A mecanum wheel, 203.2 mm across, holds eight free rollers between two equal side plates. Design the plate for one hand of wheel; 200 a year. Measure from the wheel's axis and middle plane.

- Roller middles lie at 80 mm radius, 45° apart. Each roller leans 45° to the wheel's axis; the one at 0° leans towards rising angles as it nears the plate.
- Along its own line, a roller's end collar, 11 mm across, ends 55.5 mm from its middle. The tread is 43.2 mm thick in the middle and 27.7 mm at its ends.
- Its 6 mm axle is 140 mm long, with M6 locknuts 10 mm across flats.
- The hub has a face at 43 mm, a 43.9 mm pilot up to 51 mm, eight M5 threads on a 100 mm circle from 22.5°, and a 5 mm dowel at 0° on that circle, standing out 4 mm.
- One roller end may take 441 N.
- Stay within 55 mm of the middle plane and 100 mm radius.

Every roller end needs a seat square to an axle that leans 45°. I cut eight valleys with 45° flanks into a thick rim: one flank carries a roller's end and the other clears the same roller's barrel. Bent tabs would be lighter but could spring under 441 N; solid teeth spread it over a 6 mm lug, at about 12 MPa.

The blank is turned from 6061, 194 mm across, so only rollers touch the floor. Valleys, axle holes and nut pockets are then milled by indexing. The seats lie 55.6 mm from the roller's middle, which leaves 0.1 mm of play. Pockets 16 mm wide sink the locknuts, so nothing on the rim catches outside the wheel's face.

Inside the rim an 8 mm web is enough. Its 44 mm bore centres the plate on the hub, eight 5.5 mm holes take the screws, and a blind hole 4.5 mm deep fits the dowel, so opposite plates line up.

The model, in build123d:

```python
"""Wheel plate A."""

import math
from build123d import *

UP = (Align.CENTER, Align.CENTER, Align.MIN)
DOWN = (Align.CENTER, Align.CENTER, Align.MAX)
CLEAR = {3: 3.4, 4: 4.5, 5: 5.5, 6: 6.6, 8: 9}
SLIP = 0.03
LEAD = 0.5
WHEEL_W = 105
ROLLERS, ROLLER_ORBIT, ROLLER_ANGLE = 8, 80, 45
CORE_L = 108
COLLAR_T = 1.5
END_PLAY = 0.1
AXLE_HOLE = 6.1
PLATE_D, PLATE_EDGE = 194, 1
TOOTH_Z, VALLEY_Z = 31, 49  # from the wheel's middle plane
VALLEY_W, VALLEY_START = 12, 72
LUG_AT, LUG_T, POCKET_D = CORE_L / 2 + COLLAR_T + END_PLAY, 6, 16  # along a roller's axis
VALLEY_Y = LUG_AT / math.sin(math.radians(ROLLER_ANGLE)) - VALLEY_Z - VALLEY_W / 2
DISH_D, DISH_DEPTH = 120, 1.5
WEB_D, WEB_T = 128, 8
HUB_END = WHEEL_W / 2 - DISH_DEPTH
WEB_Z = HUB_END - WEB_T
HUB_PILOT = 44
HUB_CIRCLE, HUB_SCREWS = 100, 8  # each screw lies midway between two rollers
DOWEL_D = 5
DOWEL_DEPTH = 4.5


def polar(radius, degrees):
    return radius * math.cos(math.radians(degrees)), radius * math.sin(math.radians(degrees))


def turned(outline):
    """The half section of a piece turned about z, from (diameter, z) corners."""
    with BuildSketch(Plane.XZ) as half:
        Polygon(*[(d / 2, z) for d, z in outline], align=None)
    return half.sketch


def roller_frame(hand, k):
    """Roller k of a wheel, with z along the roller."""
    return Rot(0, 0, k * 360 / ROLLERS) * Pos(ROLLER_ORBIT, 0, 0) * Rot(-hand * ROLLER_ANGLE, 0, 0)


HUB_BOLTS, DOWEL_AT = [polar(HUB_CIRCLE / 2, (k + 0.5) * 360 / HUB_SCREWS) for k in range(HUB_SCREWS)], (HUB_CIRCLE / 2, 0)
hand = 1

face, flare = WHEEL_W / 2, VALLEY_Z - TOOTH_Z
with BuildPart() as valley:  # one flank carries a roller's end, the other clears its barrel
    with BuildSketch(Plane.XY.offset(VALLEY_Z)):
        with Locations(((VALLEY_START + PLATE_D) / 2, hand * VALLEY_Y)):
            SlotCenterToCenter(PLATE_D - VALLEY_START, VALLEY_W)
    extrude(amount=-flare, taper=-ROLLER_ANGLE)
with BuildPart() as plate:
    revolve(turned([(HUB_PILOT + 2 * LEAD, WEB_Z), (WEB_D, WEB_Z), (WEB_D, TOOTH_Z), (PLATE_D, TOOTH_Z), (PLATE_D, face - PLATE_EDGE), (PLATE_D - 2 * PLATE_EDGE, face),
                    (DISH_D, face), (DISH_D, HUB_END), (HUB_PILOT, HUB_END), (HUB_PILOT, WEB_Z + LEAD)]), Axis.Z)
    with PolarLocations(0, ROLLERS):
        add(valley.part, mode=Mode.SUBTRACT)
    with Locations(*[roller_frame(hand, k) * Pos(0, 0, LUG_AT + LUG_T) for k in range(ROLLERS)]):
        Cylinder(POCKET_D / 2, 2 * POCKET_D, align=UP, mode=Mode.SUBTRACT)  # nut pockets
        Cylinder(AXLE_HOLE / 2, 2 * LUG_T, align=DOWN, mode=Mode.SUBTRACT)
        Cone(AXLE_HOLE / 2, AXLE_HOLE / 2 + LEAD, LEAD, align=DOWN, mode=Mode.SUBTRACT)
    with Locations(*HUB_BOLTS):
        Cylinder(CLEAR[5] / 2, face, align=UP, mode=Mode.SUBTRACT)
    with Locations(Location((*DOWEL_AT, WEB_Z), (180, 0, 0))):
        CounterSinkHole((DOWEL_D + SLIP) / 2, DOWEL_D / 2 + LEAD, DOWEL_DEPTH, counter_sink_angle=90)

result = plate.part
```
